A boom with two lift rotors hangs under a drone's port rear wing on two vertical M6 bolts, which are undone for every transport and need an anchor inside the wing, 40 a year. Measured in mm from the axis of the Ø28 spar tube it sits on, along the wing's chord and square to it, the bolts come from below at 29 and 74 aft, through Ø14 bushes that end 13 and 10 below the axis and carry the bolts' preload, and reach 17 beyond them. The skins' insides leave about -17 to 15 at the tube, -15 to 14 at the first bolt and -11 to 8 at the second; the wing sits 3° nose up and 1.5° tip up, servo leads must pass along the span between the bolts, and the boom presses up with 420 N at full thrust.

The 420 N is light work. The threads decide this piece, since they are used at every rigging and lie in a wing that can't be opened. I mill it from 7075, 20 mm thick along the span, so that there is at least 6 mm of metal on each side of an M6 thread. The 17 mm of screw gives 2.8 diameters of engagement, and the threads go right through.

Both bolt seats are spot-faced to 16 mm, 1 mm clear round each bush. They are cut square to the bolts, which are vertical, while the block follows the tilted wing. A bush on a slanted face would bend its bolt.

The outline fills the space between the skins, from 22 mm ahead of the tube's axis to 11 mm behind the second bolt, and is bonded to skins and tube. The tube's hole is 28.1 mm. A 14 mm hole midway between the bolts passes the servo leads. On bare aluminium edges the leads can chafe through where nobody reaches them, so I line the hole with a rubber sleeve of 14 mm outside and 12 mm inside, 24 mm long. It is glued in before the wing is closed, and stands 2 mm proud of both faces.

CAD program (OpenSCAD, mm):

```openscad
// Rear boom rib port.

$fn = 96;
eps = 0.1;

BOND = 0.1;  // adhesive line between cut faces
SKIN_BOND = 0.16;
SKIN = 1.5;
TRAIL = 0.6;  // half the trailing edge

// The rear panel: x along the chord, y along the span, z through the thickness
panel_at = [2000, 0, 465];
panel_tilt = [1.5, 3];  // about x, then about its own y
leading_edge = [[900, -29], [1100, -17]];  // station, x
trailing_edge = 224;
percent = [9.5, 5.5];  // of the chord above and below it
rounds = [0.8, 0.28];  // share of the chord over which the upper and the lower side are curved

BOOM_Y = 1064;
REAR_SEAT = 474;  // z of the boom's seat
spar = [28, 8, 0.0265, -0.0018];  // x and z at station 0, and their drift for each mm of span
spar_tube = 28;  // the thickest spar tube at the boom
boom_rib = 20;  // thickness
bolts = [2085, 2130];  // x of the boom's bolts
foot = 7.5;  // of the saddle, down to the boom rib
bush = 14;  // diameter of the tubes that bear the bolts' preload
spot_face = bush + 2;  // diameter of the seat for a saddle's bush on the boom rib
bolt = 6;  // M6

span = [-22, 85];  // the rib's ends, fore and aft of the spar
lead_hole = [52, -1];
lead_hole_r = 7;

// The rib's place: square to the spar, with the boom's bolts evenly on either side
rib_station = 1066;  // along the spar
along = unit([spar[2], 1, spar[3]]);
across = unit([1, -spar[2], 0]);
up = cross(across, along);
origin = [spar[0], 0, spar[1]] + rib_station * along;

function unit(v) = v / norm(v);

// The aerofoil's side: an elliptic nose that runs out into a straight line to the trailing edge.
function camber(share, rounded) =
    (1 - share) * sqrt(1 - pow(max(0, 1 - share / rounded), 2));

crest = [for (rounded = rounds) max([for (k = [0:200]) camber(k / 200, rounded)])];

// Height of the upper (side 0) or lower (side 1) skin over the chord's plane.
function foil(side, x, station) =
    let (lead = lookup(station, leading_edge),
         chord = trailing_edge - lead,
         share = (x - lead) / chord)
    chord * percent[side] / 100 * camber(share, rounds[side]) / crest[side] + TRAIL * share;

// Height of the surface that lies depth under that side; a is the x of the skin above it.
function foil_under(side, x, station, depth, a, steps = 5) =
    let (slope = (foil(side, a + 0.1, station) - foil(side, a - 0.1, station)) / 0.2,
         drop = depth / norm([1, slope]))
    steps == 0
        ? foil(side, a, station) - drop
        : foil_under(side, x, station, depth, x - slope * drop, steps - 1);

// z in the rib at which the upright through (x, y) meets the inside of the skin.
function reach(side, x, y, z = 0, steps = 3) =
    steps == 0 ? z :
    let (p = origin + across * x + along * y + up * z,
         inside = foil_under(side, p[0], p[1], SKIN + SKIN_BOND, p[0]))
    reach(side, x, y, z + (side == 0 ? inside : -inside) - p[2], steps - 1);

// The highest and the lowest z between the skins, over the rib's whole thickness.
function top(x) = min(reach(0, x, -boom_rib / 2), reach(0, x, boom_rib / 2));
function bottom(x) = max(reach(1, x, -boom_rib / 2), reach(1, x, boom_rib / 2));

module fitted_outline() {
    polygon(concat(
        [for (x = [span[0]:span[1]]) [x, bottom(x)]],
        [for (x = [span[1]:-1:span[0]]) [x, top(x)]]
    ));
}

module boom_rib_face() {
    difference() {
        fitted_outline();
        circle(d = spar_tube + BOND);
        // the servos' leads pass through this hole, in a rubber sleeve that is glued in
        translate(lead_hole) circle(lead_hole_r);
    }
}

// From the airframe's coordinates to the rib's.
module into_rib() {
    multmatrix([
        [across[0], across[1], across[2], -across * origin],
        [along[0], along[1], along[2], -along * origin],
        [up[0], up[1], up[2], -up * origin],
        [0, 0, 0, 1]
    ])
        rotate([-panel_tilt[0], -panel_tilt[1], 0])
            translate(-panel_at)
                children();
}

module boom_bolt_holes() {
    into_rib()
        for (x = bolts)
            translate([x, BOOM_Y, REAR_SEAT + SKIN_BOND + foot]) {
                translate([0, 0, -10]) cylinder(d = spot_face, h = 10);
                translate([0, 0, -eps]) cylinder(d = bolt, h = 40 + eps);
            }
}

module rear_boom_rib() {
    difference() {
        rotate([90, 0, 0])
            linear_extrude(height = boom_rib, center = true)
                boom_rib_face();
        boom_bolt_holes();
    }
}

mirror([0, 1, 0]) rear_boom_rib();
```
